In a welding extruder, plastic rod of 3 or 4 mm is drawn in along two grooves on opposite sides of a screw. This part has to cut it into pieces as the screw's flights pass. 2,000 a year.

Origin: screw axis at the rear face of this part; x forward, the grooves toward +y and -y, the dowel toward +z, mm.
- Screw 16 across, sharp-crested, turning from +y toward +z, 580 rpm, 13 N m, 20 at peak.
- Each groove hands over its rod at x 0, 5 wide, its floor 9.45 from the axis and sloping inward at 20°.
- The part sits in a 38 mm bore that runs from one housing into the next. The joint is at x 2, the bore's end at x 5. It has to centre the two housings on each other.
- A 4 mm dowel, 14.5 from the axis, runs through to x 4.5.
- Cutting one rod takes about 0.3 kN.

A cutting edge that meets rod at every turn has to be hard, so this is a ring of O1 tool steel at 58 HRC. It is turned and drilled, its notches are milled, and after hardening it is ground all over.

The ring is 5 mm thick and 37.93 mm across. It fills the bore on both sides of the joint and so centres the housings. Its 16.2 mm bore leaves the flights 0.1 mm a side.

Each notch starts 9.6 mm from the axis, just outside the groove's floor, so the rod meets no step. It slopes in at 25° and runs out into the bore after 3.2 mm. There the crest nips the rod off against the edge. The notch is raked on the side to which the flights sweep the rod, and grinding the bore sharpens that edge.

If the screw jams at 20 N m, the dowel takes 20,000 / 14.5 = 1.4 kN, 110 MPa in shear.

The part in CadQuery (millimetres):

```python
"""Blade. Its rear face, x 0 in the brief, lies at x = 112 here."""

import cadquery as cq

BLADE_X = 112
BLADE_T = 5
SLEEVE_D = 38
DOWEL_Z = 14.5
DOWEL_D = 4
NOTCH_R, NOTCH_SLOPE = 9.6, 25  # the notch's floor at its mouth, from the axis, and its slope in degrees: the notches run out into the bore, where each crest nips the rod off
BORE_D = 16.2

SLEEVE_FIT_D = SLEEVE_D - 0.07
DOWEL_HOLE_D = DOWEL_D + 0.1
NOTCH_SECTION = ((-3.8, -2.7), (0, -2.7), (0, 4.4), (-3.8, 1.1))

# A groove which slopes inward from its mouth at the blade's rear
notch = (
    cq.Workplane("YZ", origin=(-SLEEVE_D, 0, 0))
    .polyline(NOTCH_SECTION)
    .close()
    .extrude(2 * SLEEVE_D)
    .edges("|X").edges("<Z").edges(">Y")
    .fillet(1)
    .edges("|X").edges(">Z")
    .fillet(0.8)
    .rotate((0, 0, 0), (0, 0, 1), -NOTCH_SLOPE)
    .translate((BLADE_X, NOTCH_R, 0))
)

blade = (
    cq.Workplane("YZ", origin=(BLADE_X, 0, 0))
    .circle(SLEEVE_FIT_D / 2)
    .extrude(BLADE_T)
    .faces("<X")
    .chamfer(0.3)
    .faces(">X")
    .chamfer(0.5)
    .copyWorkplane(cq.Workplane("YZ", origin=(BLADE_X, 0, 0)))
    .circle(BORE_D / 2)
    .moveTo(0, DOWEL_Z)
    .circle(DOWEL_HOLE_D / 2)
    .cutBlind(BLADE_T)
    .cut(notch)
    .cut(notch.rotate((0, 0, 0), (1, 0, 0), 180))
)

result = blade
```
